- A copper jaw grips a switch blade between two arms. This piece presses the arms together, because warm copper loses its spring.
- Datum: blade's mid-plane (x), blade's pivot axis (y), underside of the jaw (z up).
- Jaw: flat foot with a 4.3 mm hole at y 34.5, clamped by an M4 screw from below; this piece may share that screw. Its side walls' outer faces are at x ±7.9.
- Jaw arms: outer faces at x ±3.4, 10 mm high. The contact points lie at y 21.4, z 22.2. Behind each, the arm's outer face has a round hollow, 6.2 mm across.
- Pocket in the plastic base: 18.9 mm wide at its floor, ending at y 41.1.
- Force: at least 8 N on each arm when new, and still pressing after 0.5 mm of wear. It must not lean on the jaw's side walls.
- Warm, live, lightly greased.
- Four per switch: 400,000 a year.

It must push at two points and touch nothing else, so it is a U that stands round the jaw. Its foot lies under the jaw's, on the same M4 screw. Its walls stand 0.8 mm clear of the jaw's walls, and then bend inward at a knee, so that only the tips reach the arms, behind the contact points.

The material is 0.6 mm 301 stainless, which keeps its force when warm and does not rust. A progressive die makes it. Bends in hard strip need wide radii: 2.4 mm at the foot, four thicknesses, and 3.6 mm at the knee.

The pressing arms are 8 mm high, centred on the contact points, so each tip spans the hollow and bears on about 1 mm of flat above and below it. Preload comes from bending the free piece 3.5 degrees further at the root and 7 at the knee; it is drawn as it sits on the blade, except that the tips' corners run 0.2 mm into the jaw's arms. The real tips rest on the arms' faces, and so sit 0.2 mm further out. I estimate 9 to 12 N on each arm and 0.7 mm of follow-up, to be tested.

CAD program (FreeCAD, mm):

```python
"""Jaw spring."""

import FreeCAD as App
import Part
from FreeCAD import Vector
from math import atan2, cos, sin, tan

T = 1.2  # back wall of the switch's box; this spring's strip is BACKUP_T
M4_HOLE = 4.3
AXIS_X = 46
DECK = 22
AXIS_H = AXIS_X - T
BLADE_T = 2
JAW_T = 0.8
JAW_HALF = 7.1
JAW_FROM = 29.5
PINCH = 0.02
BACKUP_GAP = 0.8  # the spring's wall stands clear of the jaw's, so that only its tip presses
PAD_Y = 21.4
PAD_H = 1.6
BACKUP_T, BACKUP_R, BACKUP_W, BACKUP_KNEE = 0.6, 2.4, 8, 25.5
LUG_W = 13
LUG_L = 13
LUG_Y = 34.5

ARM_X = BLADE_T / 2 - PINCH + PAD_H  # the inner face of a jaw's arm
PAD_Z = AXIS_H - DECK - BACKUP_T
JAW_END = LUG_Y + LUG_L / 2

wall = JAW_HALF + JAW_T + BACKUP_GAP + BACKUP_T / 2
tip, low, high = PAD_Y - 1, PAD_Z - BACKUP_W / 2, PAD_Z + BACKUP_W / 2


def edge_at(shape, x, y, z):
    """The edge whose middle is nearest to a point."""
    point = Vector(x, y, z)
    return min(shape.Edges, key=lambda edge: edge.CenterOfMass.distanceToPoint(point))


# One arm: a strip bent at the knee, seen from above
half = BACKUP_T / 2
tip_x = ARM_X + JAW_T
bend = atan2(wall - tip_x, BACKUP_KNEE - tip)
dx, dy = half * cos(bend), half * sin(bend)
miter = half * tan(bend / 2)
outer_knee = (wall + half, BACKUP_KNEE - miter)
inner_knee = (wall - half, BACKUP_KNEE + miter)
outline = [
    (tip_x + dx, tip - dy),
    outer_knee,
    (wall + half, JAW_END),
    (wall - half, JAW_END),
    inner_knee,
    (tip_x - dx, tip + dy),
]
points = [Vector(x, y, 0) for x, y in outline]
arm = Part.Face(Part.makePolygon(points + points[:1])).extrude(Vector(0, 0, high))
arm = arm.makeFillet(1.5 * BACKUP_R + BACKUP_T, [edge_at(arm, *outer_knee, high / 2)])
arm = arm.makeFillet(1.5 * BACKUP_R, [edge_at(arm, *inner_knee, high / 2)])

# The arm's outline, seen from the side
outline = [
    (tip - 1, low),
    (JAW_FROM, low),
    (JAW_FROM, BACKUP_R),
    (JAW_END, BACKUP_R),
    (JAW_END, high),
    (tip - 1, high),
]
points = [Vector(0, y, z) for y, z in outline]
side = Part.Face(Part.makePolygon(points + points[:1])).extrude(Vector(LUG_W, 0, 0))
side = side.makeFillet(1, [edge_at(side, LUG_W / 2, JAW_FROM, low)])
side = side.makeFillet(2, [edge_at(side, LUG_W / 2, JAW_END, high)])
arm = arm.common(side)

# The channel that joins the arms
length = JAW_END - JAW_FROM
middle = (JAW_FROM + JAW_END) / 2
inside = Part.makeBox(
    2 * wall - BACKUP_T, length, BACKUP_R + 1, Vector(half - wall, JAW_FROM, 0)
)
inside = inside.makeFillet(
    BACKUP_R, [edge_at(inside, x, middle, 0) for x in (half - wall, wall - half)]
)
channel = Part.makeBox(
    2 * wall + BACKUP_T,
    length,
    BACKUP_R + 1 + BACKUP_T,
    Vector(-wall - half, JAW_FROM, -BACKUP_T),
)
channel = channel.makeFillet(
    BACKUP_R + BACKUP_T,
    [edge_at(channel, x, middle, -BACKUP_T) for x in (-wall - half, wall + half)],
)
channel = channel.cut(inside)

screw_hole = Part.makeCylinder(M4_HOLE / 2, BACKUP_T, Vector(0, LUG_Y, -BACKUP_T))

other_arm = arm.mirror(Vector(0, 0, 0), Vector(1, 0, 0))
result = channel.fuse(arm).fuse(other_arm).cut(screw_hole).removeSplitter()
Part.show(result)
```
